The electrical cabinets under a cart's deck are open at both ends, and we need the piece that closes one.

Floor, front and back are one folded sheet, 3 mm thick. Seen from the end it is a U, 420 mm deep and 360 mm high outside, with an outside bend radius of 6.1 mm at the two lower corners. A lid sits on top with a foam gasket 12 mm wide, which must find a level, unbroken rim. The lid's edge hangs down to 21 mm below the rim, 3.3 mm outside the U's end and 0.3 mm outside its front and back. The floor rests on a flat rail at each end, right under the joint with this piece.

The switchgear stands on the floor plate, so this piece carries no equipment. It has to keep out dust and splashes, and survive handling before the cabinet is fitted. Two cabinets per cart: 240 pieces a year.

A flat plate laid over the U's end closes it with one continuous weld round three edges. A flanged plate set inside would need folds and would take up room. The lid allows 3.3 mm, so I use 3.04 mm DC01 sheet. It matches the folded sheet's thickness, which makes the corner weld easy to control. On the cabinet's front, back and underside a raised bead would jam the lid's edge and hold the floor off its rails, and grinding it flush would take away most of the weld. So the weld must be a 3 mm fillet in the inner corner, where the floor plate leaves 7 mm free. Only its two ends are dressed, level with the rim; the lid then slides over the end.

The outline is 420 x 360 mm. The lower corners have the bend's 6.1 mm radius, so no points stick out and the weld runs round without a gap. The upper corners stay square, to carry the gasket's rim right into the cabinet's corners.

There are no holes, as nothing mounts here and each would need sealing. Laser cutting gives the finished shape.

CAD program (build123d, mm):

```python
"""Cabinet side."""

from build123d import *

T3 = 3.04
CABINET_D = 420
CABINET_H = 360
CABINET_R = 3.04


def outline(corners, plane=Plane.XY):
    """A face through these corners; a corner's third number is its radius."""
    with BuildSketch(plane) as sketch:
        Polygon(*[c[:2] for c in corners], align=None)
        for x, y, radius in (c for c in corners if len(c) > 2):
            fillet(sketch.vertices().sort_by_distance((x, y, 0))[0], radius)
    face = sketch.sketch.face()
    return face if face.normal_at().dot(plane.z_dir) > 0 else -face


with BuildPart() as side:
    extrude(outline([(0, 0, CABINET_R + T3), (CABINET_D, 0, CABINET_R + T3), (CABINET_D, CABINET_H), (0, CABINET_H)]), T3)

result = side.part
```
